In a parts washer, a submerged pump delivers sideways, and its flow must turn straight up into a metal spout. Design the pipe between them. Datum: the pump outlet's axis, where it crosses the outer face of the housing's 1 mm wall.

- **Pump:** a spigot's flange lies 63 mm inside. From it project a 12.8 mm body, 5 mm long, then a 10 mm nose, ending 12 mm from the flange. The nose carries a 10 x 2 mm O-ring.
- **Wall:** a 17.8 mm hole, through which the pipe is fitted from outside.
- **Bracket:** 1.5 mm steel against the wall, with a fork 15.6 mm wide that must hold the pipe in. Its top plate's underside is 20 mm above the axis.
- **Spout:** G1/4 male, 23 mm out from the wall, reaching 10.5 mm below that plate. Its 19 mm hexagon clamps plate and pipe together.

Bending the spout puts 2 N m on this joint. The pipe carries 200 L/h at 0.1 bar through at least 7 mm bore, in water-based degreaser at up to 40 °C. 20,000 a year.

The steel plate backs the spout's hexagon, so bending reaches the thread as a pull of about 2 N m / 9.5 mm = 210 N. Plastic bears that over 10.5 mm of thread, and at 20,000 a year a mould with a side core and an unscrewing core pays. I chose PP, which stands up to water-based degreaser.

The leg is 85.5 mm long, which leaves 0.5 mm of end play at the spigot. Its 13 mm socket squeezes the 2 mm O-ring into a 1.5 mm gap, by a quarter. The bore narrows from 10.2 mm there to 7.4 mm at the corner: that is the core's draft, and it still passes the 7 mm asked for.

Socket end and collar are both 17 mm across, so they go through the wall's hole. Next to the collar the leg is 14.6 mm and fits the fork, which then traps the collar.

The riser is about 20 mm across, with G1/4 thread 13 mm deep, 2.5 mm more than the spout reaches. Below the thread the bore is 11.3 mm, small enough for the core to unscrew past the crests.

The model, in CadQuery:

```python
"""Elbow. Its origin is the corner where the two axes cross, 23 mm out from the wall's outer face; the pump lies toward -x, the spout toward +z."""

import cadquery as cq

HOUSING_W = 160
OUTLET_X = 15
SOCKET_D = 13
SOCKET_L = 8
NOSE_D = 10
SPIGOT_FLANGE = (17, 2)
ELBOW_X, ELBOW_D, ELBOW_H, ELBOW_WALL, COLLAR_D, COLLAR_L, MOULD_R = 103, 20, 20, 2.2, 17, 3, 0.6
G14 = 13.16
G14_L = 13
G14_CORE = 11.3

ELBOW_L = ELBOW_X - OUTLET_X - SPIGOT_FLANGE[1] - 0.5  # with end play at the spigot
ELBOW_LEG = NOSE_D + 0.2 + 2 * ELBOW_WALL


def elbow_body():
    collar, socket, leg, rim = ELBOW_X - HOUSING_W / 2, ELBOW_L - SOCKET_L - ELBOW_WALL, ELBOW_LEG / 2, COLLAR_D / 2
    body = (
        cq.Workplane("XZ")
        .polyline([
            (0, -ELBOW_D / 2),
            (ELBOW_D / 2 + 0.15, -ELBOW_D / 2),
            (ELBOW_D / 2 + 0.3, 0),
            (ELBOW_D / 2, ELBOW_H),
            (0, ELBOW_H),
        ])
        .close()
        .revolve(360, (0, 0, 0), (0, 1, 0))
        .edges("<Z")
        .fillet(7)
    )
    # the leg, with its collar and its socket
    pipe = (
        cq.Workplane("XZ")
        .moveTo(0, 0)
        .lineTo(0, leg)
        .lineTo(-collar + MOULD_R, leg)
        .tangentArcPoint((-MOULD_R, MOULD_R))
        .lineTo(-collar, rim)
        .lineTo(-collar - COLLAR_L, rim)
        .lineTo(-collar - COLLAR_L, leg + MOULD_R)
        .tangentArcPoint((-MOULD_R, -MOULD_R))
        .lineTo(-socket + MOULD_R, leg)
        .tangentArcPoint((-MOULD_R, MOULD_R))
        .lineTo(-socket, rim)
        .lineTo(-ELBOW_L, rim)
        .lineTo(-ELBOW_L, 0)
        .close()
        .revolve(360, (0, 0, 0), (1, 0, 0))
    )
    return body.union(pipe).edges("%BSPLINE").fillet(1)


def elbow_cores():
    """The riser's bore, and the leg's with its O-ring seat."""
    floor, nose = 3 - ELBOW_D / 2, NOSE_D / 2 + 0.1
    riser = (
        cq.Workplane("XZ")
        .polyline([
            (0, floor),
            (G14_CORE / 2 - 1.8, floor),
            (G14_CORE / 2 - 0.2, floor + 1.6),
            (G14_CORE / 2, ELBOW_H - G14_L),
            (G14 / 2, ELBOW_H - G14_L),
            (G14 / 2, ELBOW_H),
            (0, ELBOW_H),
        ])
        .close()
        .revolve(360, (0, 0, 0), (0, 1, 0))
    )
    seat, mouth = ELBOW_L - SOCKET_L, SOCKET_D / 2
    leg = (
        cq.Workplane("XZ")
        .polyline([
            (0, 0),
            (0, nose - 1.4),
            (-seat, nose),
            (-seat, mouth),
            (-ELBOW_L + 1, mouth + 0.07),
            (-ELBOW_L, mouth + 0.5),
            (-ELBOW_L, 0),
        ])
        .close()
        .revolve(360, (0, 0, 0), (1, 0, 0))
        .edges("%CIRCLE")
        .filter(lambda e: abs(e.radius() - mouth) < 0.01)
        .fillet(MOULD_R)
    )
    return riser, leg


riser, leg = elbow_cores()
result = elbow_body().cut(riser).cut(leg)
```
